An air valve has to hang upright above a moving tail, which lifts its stem from below. Datum: the valve's axis at the base plate's top face. The valve is 20 x 20 mm and 26 long, and its upper end is 47.5 mm above the base. That end is open and carries an O-ring, 10 x 1.5 mm, in a 13 mm seat; your part must close it against 5.5 bar. Two M3 holes in the valve's end sit at (7, -7) and (-7, 7).

The base has two M3 tapped holes 11 mm apart, 29.2 mm from the axis on the -y side. On that side a plug stands 2 mm out of the valve. The space under the valve and the other three sides must stay open for the tail and tubes. The stem pushes up with 25 N, and the valve shouldn't move by more than 0.2 mm. Cleaning water may drip on it.

The valve can only be held from above and from one side, so the bracket is a Z: a foot, an upright web and a top flange that is also the valve's end cover. One bent strip replaces a milled block and a separate cover. The flange's flat underside presses on the O-ring, held by the two M3 screws.

The web stands 13.2 mm from the axis. That leaves 3.2 mm beside the valve, and 1.2 mm over the plug. The 25 N acts 14.7 mm from the web's middle. On a 22 x 3 mm section this gives 11 MPa, and the web's bending lifts the valve by about 0.06 mm. The foot bends too: at its screws the lever is 29.2 mm, the two 3.4 mm holes leave 15.2 mm of the width, and the stress is 32 MPa. With the foot, the bends and the flange, the valve rises by about 0.13 mm, within the 0.2 mm. In 2 mm sheet it would be over 0.4 mm, twice the allowance.

I use 5052 because it bends cleanly at an inside radius equal to its thickness, and anodise it against damp. The flange's two holes are drilled after bending, since one ends 1.5 mm from the bend and would be pulled out of round. The foot points away from the valve, so a driver reaches its screws.

CAD program (FreeCAD, mm):

```python
"""Chip bracket. Hangs the chip air valve over the rocker's tail and closes its bore. The origin is on the deck under the valve."""

import FreeCAD as App
import Part
from FreeCAD import Vector
from math import cos, radians, sin

CLEAR = {2: 2.4, 3: 3.4, 4: 4.5}  # clearance holes by thread
FOOT_H = BASE_T = 3
DECK = FOOT_H + BASE_T
ROCKER_Z = 9
ROCKER_T = 3
ROCKER_TOP = ROCKER_Z + ROCKER_T
TAPPET_OUT = 1.5
VALVE_L = 26
VALVE_SCREWS = [(7, -7), (-7, 7)]
STEM_OUT = 14
BRACKET_T = 3
BRACKET_OVER = 12
CHIP_BRACKET_W, CHIP_WEB, CHIP_FOOT = 22, 13.2, 17  # bracket width, axis to web, length of the foot
CHIP_SCREWS = [(s * 5.5, -CHIP_WEB - 2 * BRACKET_T - 10) for s in (-1, 1)]


def point(y, z):
    """A point on the bracket's side."""
    return Vector(-CHIP_BRACKET_W / 2, y, z)


def line(start, end):
    return Part.LineSegment(point(*start), point(*end)).toShape()


def arc(centre, radius, start, end):
    """An arc on the bracket's side, between two angles from +y."""
    y, z = centre
    return Part.Arc(*[point(y + radius * cos(radians(a)), z + radius * sin(radians(a)))
                      for a in (start, (start + end) / 2, end)]).toShape()


t, top = BRACKET_T, ROCKER_TOP + TAPPET_OUT + STEM_OUT + VALVE_L - DECK
root = -CHIP_WEB - 2 * t
heel = root - CHIP_FOOT
low = (root, 2 * t)  # axes of the two bends
high = (-CHIP_WEB + t, top - t)

side = Part.Wire([
    line((heel, 0), (root, 0)),
    arc(low, 2 * t, -90, 0),
    line((-CHIP_WEB, low[1]), (-CHIP_WEB, high[1])),
    arc(high, t, 180, 90),
    line((high[0], top), (BRACKET_OVER, top)),
    line((BRACKET_OVER, top), (BRACKET_OVER, top + t)),
    line((BRACKET_OVER, top + t), (high[0], top + t)),
    arc(high, 2 * t, 90, 180),
    line((-CHIP_WEB - t, high[1]), (-CHIP_WEB - t, low[1])),
    arc(low, t, 0, -90),
    line((root, t), (heel, t)),
    line((heel, t), (heel, 0)),
])
bracket = Part.Face(side).extrude(Vector(CHIP_BRACKET_W, 0, 0))

corners = [e for e in bracket.Edges
           if abs(e.CenterOfMass.y - BRACKET_OVER) < 0.01 and abs(e.Length - t) < 0.01]
bracket = bracket.makeFillet(2, corners)

holes = [Part.makeCylinder(CLEAR[3] / 2, t + 2, Vector(x, y, -1)) for x, y in CHIP_SCREWS]
holes += [Part.makeCylinder(CLEAR[3] / 2, t + 2, Vector(-x, -y, top - 1)) for x, y in VALVE_SCREWS]

result = bracket.cut(holes)
Part.show(result)
```
